- Passes the torque of a small gear motor to the swinging thumb of a robot's hand.
- Datum: the motor's front face, on its axis.
- The motor's shaft is 3 mm thick and 12 long. From 3 mm on it has a flat, 1 mm from the axis.
- The thumb's base is printed nylon. Round the axis it is a cylinder of 18 mm that starts 3.5 mm from the datum; a pocket for the hub can have any shape. From 8.5 mm on, the pocket of the thumb's actuator cuts into one side of the cylinder; 12 mm from the datum it is 5.8 mm from the axis. The actuator's metal case is glued in there and fills the pocket's end.
- Torque: 0.2 N m in use, 0.4 N m at the motor's limit, both ways.
- The shaft must slide in when the hand is put together.
- 100 a year.

A D-shaped hole straight in the nylon would fail. At 0.4 N m the flat's edge presses with some 110 MPa, and the plastic yields below half of that. So the flat gets a steel partner, and the nylon a larger shape to hold.

Hexagon bar of 8 mm is that shape ready made. On its six faces, 8.5 mm long, the pressure on the nylon drops to about 4 MPa. Its corners are 9.2 mm across, which leaves over 4 mm of nylon round them, except toward the actuator: there the wall thins to less than 2 mm at the hub's far end. At so low a pressure, and with the actuator's case behind it, that is enough.

The length of 8.5 mm uses the shaft's flat right to its end. The bore is 3.02 mm with its flat 1.01 mm from the axis, so the shaft slides in with hardly any play.

The hub is sawn from stainless 303 bar, drilled, broached and tumbled. It is bonded into its pocket.

CAD program (build123d, mm):

```python
"""Thumb hub. z = 0 is its end toward the motor, 3.5 mm from the motor's front face; the shaft points to -z."""

from build123d import *

BOND = 0.02  # play in the bore, so that the shaft slides in
THUMB_HUB = (8, 8.5)
MOTOR_SHAFT = 3
MOTOR_FLAT = 1

with BuildPart() as hub:
    with BuildSketch():
        RegularPolygon(THUMB_HUB[0] / 2, 6, major_radius=False)
    extrude(amount=-THUMB_HUB[1])
    with BuildSketch():
        Circle((MOTOR_SHAFT + BOND) / 2)
        with Locations((MOTOR_FLAT + (BOND + MOTOR_SHAFT) / 2, 0)):
            Rectangle(MOTOR_SHAFT, MOTOR_SHAFT, mode=Mode.SUBTRACT)
    extrude(amount=-THUMB_HUB[1], mode=Mode.SUBTRACT)

result = hub.part
```
